This end shield closes the front of a servo motor and bolts it to a gearbox. The datum is the mounting face, with positive toward the rear. The gearbox has an 80 mm register, 3.5 mm deep, and four M6 threads on a 100 mm circle; its screws are driven from behind. A 6004 bearing (42 mm outside) sits from 2 to 14 mm and must locate the rotor both ways. At 22.5 mm stands the stator, a cross 85 mm over arms 54 mm wide. Four M4 tie screws enter from the front at (±38.5, ±23) mm. Two 4 mm dowels stand at (23, 38.5) and (-23, -38.5), and two M3 screws arrive from the rear at the mirrored places. The winding, up to 73.6 mm across, reaches forward to 10 mm. Reaction torque is 6 Nm. Indoor use; 2,000 a year.

A deep room, a bearing hub and many pockets in one piece suit die-casting in A380 at 2,000 a year. Faces and bores that locate something carry 0.5 mm of stock and are turned.

- The flange is 85 mm square and 12 mm thick. Behind it the body follows the stator's cross, which frees the corners for the M6 heads.
- The end wall is 4.5 mm, and the room for the winding is 75.5 mm wide at its mouth.
- The bearing lies between a 1.5 mm lip and a circlip groove near the mounting face, with space for a shim to take out the play.
- Notches 9 mm deep sink the tie screws' heads below the mounting face.
- Heavy places under the arms and in the flange corners are cored out, so that they don't shrink into pores.
- Outer walls have 1 degree of draft, cores 2.5.

The model, in CadQuery:

```python
"""Front shield."""

import math
import cadquery as cq

PIN_GRIP = 0.02
EDGE, LEAD = 0.3, 0.5  # broken edge, lead-in
PITCH = {2.5: 0.45, 3: 0.5, 4: 0.7, 5: 0.8, 6: 1}
CORE = {2.5: 2.05, 3: 2.5, 4: 3.3, 5: 4.2, 6: 5}
CLEAR = {2.5: 2.9, 3: 3.4, 4: 4.5, 5: 5.5, 6: 6.6}
BEARING = {6000: (10, 26, 8), 6004: (20, 42, 12), 6005: (25, 47, 12), 6202: (15, 35, 11), 6204: (20, 47, 14), 6804: (20, 32, 7)}
BORE_CLIP = {42: (44.5, 1.75, 4.1, 5.9), 47: (49.5, 1.75, 4.4, 6.4)}  # DIN 472
CLIP_PLAY = 0.1  # of a circlip in its groove; where it locates a shaft, it bears on the far flank and a shim fills the play
SHIM_T = 0.3
DOWEL_D = 4
FRAME, ARM, ARM_R, GROOVE_R = 85, 54, 3, 6  # the cross-shaped section
FRONT_L = 22.5
FLANGE_T, FLANGE_R, RECESS_R = 12, 8, 1.5
MOTOR_PILOT_D, MOTOR_PILOT_L, MOTOR_PCD = 80, 3, 100  # IEC 60072 flange FF100
TIE_X, TIE_Y = 38.5, 23  # tie screws
TIES = [(i * TIE_X, j * TIE_Y) for i in (1, -1) for j in (1, -1)]
DOWELS = [(TIE_Y, TIE_X), (-TIE_Y, -TIE_X)]
NOTCH_W, NOTCH_L, RELIEF = 8.4, 9, 0.8  # for the heads of the tie screws
STOCK, DRAFT, CORE_DRAFT, SWING = 0.5, 1, 2.5, 1.5 * FRAME
ROOM_D, END_WALL, HUB_WALL = 75.5, 4.5, 3.5
FRONT_BEARING_Z = 2
FRONT_LIP_T = 1.5
FRONT_LIP_D = 37
HUB_BEVEL = 2.2
FRONT_CLIP_Z = FRONT_BEARING_Z - SHIM_T - BORE_CLIP[42][1]
DOWEL_SEAT = 7.5
BAY_L, BAY_W, BAY_R, BAY_WALL, CORED_D, CORED_DEPTH, CAST_R = 77, 36, 2, 3.5, 3.6, 10, 0.8  # cores from the stack side
POCKET_R, POCKET_W, POCKET_FROM, POCKET_TO, POCKET_DEPTH = 43, 3.2, 41, 60, 9.5  # cores from the flange face
STACK_SCREWS = [(-x, y) for x, y in DOWELS]
STACK_TAP = 7


def polar(r, angle):
    return r * math.cos(math.radians(angle)), r * math.sin(math.radians(angle))


def circle_of(d, count=4, start=45):
    return [polar(d / 2, start + k * 360 / count) for k in range(count)]


def slope(height, angle):
    return height * math.tan(math.radians(angle))


def level(z):
    return cq.Workplane("XY", origin=(0, 0, z))


def turned(points):
    """A half section through (r, z) corners, revolved about z."""
    return cq.Workplane("XZ").polyline(points).close().revolve(360, (0, 0, 0), (0, 1, 0))


def rounded(length, width, r):
    return cq.Sketch().rect(length, width).vertices().fillet(r)


def cross(size=FRAME):
    """The motor's section: a square with its corners recessed for the flange screws."""
    a, b = size / 2, ARM / 2
    points = [(a, -b), (a, b), (b, b), (b, a), (-b, a), (-b, b), (-a, b), (-a, -b), (-b, -b), (-b, -a), (b, -a), (b, -b), (a, -b)]
    inner = cq.selectors.BoxSelector((-b - 1, -b - 1, -1), (b + 1, b + 1, 1))
    return (
        cq.Sketch()
        .polygon(points)
        .vertices(inner)
        .fillet(GROOVE_R)
        .reset()
        .vertices(">X or <X or >Y or <Y")
        .fillet(ARM_R)
        .reset()
    )


def front_shield_casting():
    """Parted at the back of the flange, with stock on the faces that are turned."""
    bore, hub_end = BEARING[6004][1], FRONT_BEARING_Z + BEARING[6004][2] + FRONT_LIP_T
    nose, floor, top = -MOTOR_PILOT_L - STOCK, END_WALL - MOTOR_PILOT_L, FRONT_L + STOCK

    recesses = (
        level(FLANGE_T)
        .box(2 * FRAME, 2 * FRAME, FRONT_L, centered=(True, True, False))
        .cut(level(FLANGE_T).placeSketch(cross(FRAME + 2 * EDGE)).extrude(FRONT_L, taper=DRAFT))
        .edges(cq.selectors.BoxSelector((-FRAME / 2 - 5, -FRAME / 2 - 5, FLANGE_T - 1), (FRAME / 2 + 5, FRAME / 2 + 5, FLANGE_T + 1)))
        .fillet(RECESS_R)
    )

    flange = rounded(FRAME, FRAME, FLANGE_R)
    casting = (
        level(FLANGE_T)
        .placeSketch(flange)
        .extrude(-FLANGE_T - STOCK, taper=DRAFT)
        .union(level(FLANGE_T).placeSketch(flange).extrude(top - FLANGE_T, taper=DRAFT))
        .cut(recesses)
        .union(level(nose).circle(MOTOR_PILOT_D / 2 + STOCK).extrude(MOTOR_PILOT_L))
    )

    # Room for the winding head round the bearing hub
    room = turned([
        (0, top),
        (0, hub_end),
        (bore / 2 + HUB_WALL - HUB_BEVEL, hub_end),
        (bore / 2 + HUB_WALL, hub_end - HUB_BEVEL),
        (bore / 2 + HUB_WALL + slope(hub_end - floor, CORE_DRAFT), floor),
        (ROOM_D / 2 - slope(top - floor, CORE_DRAFT), floor),
        (ROOM_D / 2, top),
    ])
    casting = casting.cut(room.faces("<Z").edges("%CIRCLE").fillet(1.5))

    # Notches for the heads of the tie screws, and the shallow relief between them
    notches = (
        level(-STOCK)
        .pushPoints([(x + math.copysign(NOTCH_W / 2, x), y) for x, y in TIES])
        .slot2D(2 * NOTCH_W, NOTCH_W)
        .extrude(NOTCH_L + STOCK, taper=CORE_DRAFT)
    )
    relief = (
        level(-STOCK)
        .rarray(FRAME + 8 - 2 * RELIEF, 1, 2, 1)
        .rect(8, 2 * TIE_Y)
        .extrude(NOTCH_L + STOCK, taper=DRAFT)
    )
    casting = casting.cut(notches).cut(relief)

    # Heavy places are cored out from both joint faces
    bay = level(top).placeSketch(rounded(BAY_L, BAY_W, BAY_R)).extrude(BAY_WALL - top, taper=CORE_DRAFT)
    bays = (
        bay.union(bay.rotate((0, 0, 0), (0, 0, 1), 90))
        .cut(level(0).circle(ROOM_D / 2 - 3).extrude(top + 1))
    )
    dowel_cores = (
        level(top)
        .pushPoints(DOWELS)
        .circle(CORED_D / 2)
        .extrude(-CORED_DEPTH - STOCK, taper=CORE_DRAFT)
        .faces("<Z")
        .edges()
        .fillet(CAST_R)
    )
    r0, r1 = POCKET_R - POCKET_W / 2, POCKET_R + POCKET_W / 2
    middle = (POCKET_FROM + POCKET_TO) / 2
    pockets = (
        level(-STOCK)
        .moveTo(*polar(r1, POCKET_FROM))
        .threePointArc(polar(r1, middle), polar(r1, POCKET_TO))
        .tangentArcPoint(polar(r0, POCKET_TO), relative=False)
        .threePointArc(polar(r0, middle), polar(r0, POCKET_FROM))
        .tangentArcPoint(polar(r1, POCKET_FROM), relative=False)
        .close()
        .extrude(POCKET_DEPTH + STOCK, taper=CORE_DRAFT)
        .faces(">Z")
        .edges()
        .fillet(CAST_R)
        .mirror("YZ", union=True)
        .mirror("XZ", union=True)
    )
    return casting.cut(bays).cut(dowel_cores).cut(pockets)


bore_r, lip_r, pilot_r = BEARING[6004][1] / 2, FRONT_LIP_D / 2, MOTOR_PILOT_D / 2
seat_end = FRONT_BEARING_Z + BEARING[6004][2]
machined = turned([
    (bore_r + LEAD, -MOTOR_PILOT_L),
    (pilot_r - LEAD, -MOTOR_PILOT_L),
    (pilot_r, -MOTOR_PILOT_L + LEAD),
    (pilot_r, 0),
    (SWING / 2, 0),
    (SWING / 2, FRONT_L),
    (lip_r, FRONT_L),
    (lip_r, seat_end),
    (bore_r, seat_end),
    (bore_r, -MOTOR_PILOT_L + LEAD),
])

groove, clip_t = BORE_CLIP[42][:2]
clip_groove = level(FRONT_CLIP_Z).circle(groove / 2).circle(lip_r).extrude(clip_t + CLIP_PLAY)

shield = (
    front_shield_casting()
    .intersect(machined)
    .cut(clip_groove)
    .copyWorkplane(level(FLANGE_T))
    .pushPoints(circle_of(MOTOR_PCD))
    .hole(CLEAR[6], FLANGE_T)
    .copyWorkplane(level(FRONT_L))
    .pushPoints(TIES)
    .hole(CLEAR[4], FRONT_L)
    # Blind threads, drilled some pitches deeper
    .pushPoints(STACK_SCREWS)
    .hole(3, STACK_TAP)
    .pushPoints(STACK_SCREWS)
    .hole(CORE[3], STACK_TAP + 3 * PITCH[3])
    .pushPoints(DOWELS)
    .hole(DOWEL_D - 0.2, DOWEL_SEAT + 1.2)
    .pushPoints(DOWELS)
    .cskHole(DOWEL_D - PIN_GRIP, DOWEL_D + 2 * EDGE, 90, DOWEL_SEAT + 0.5)
)

result = shield
```
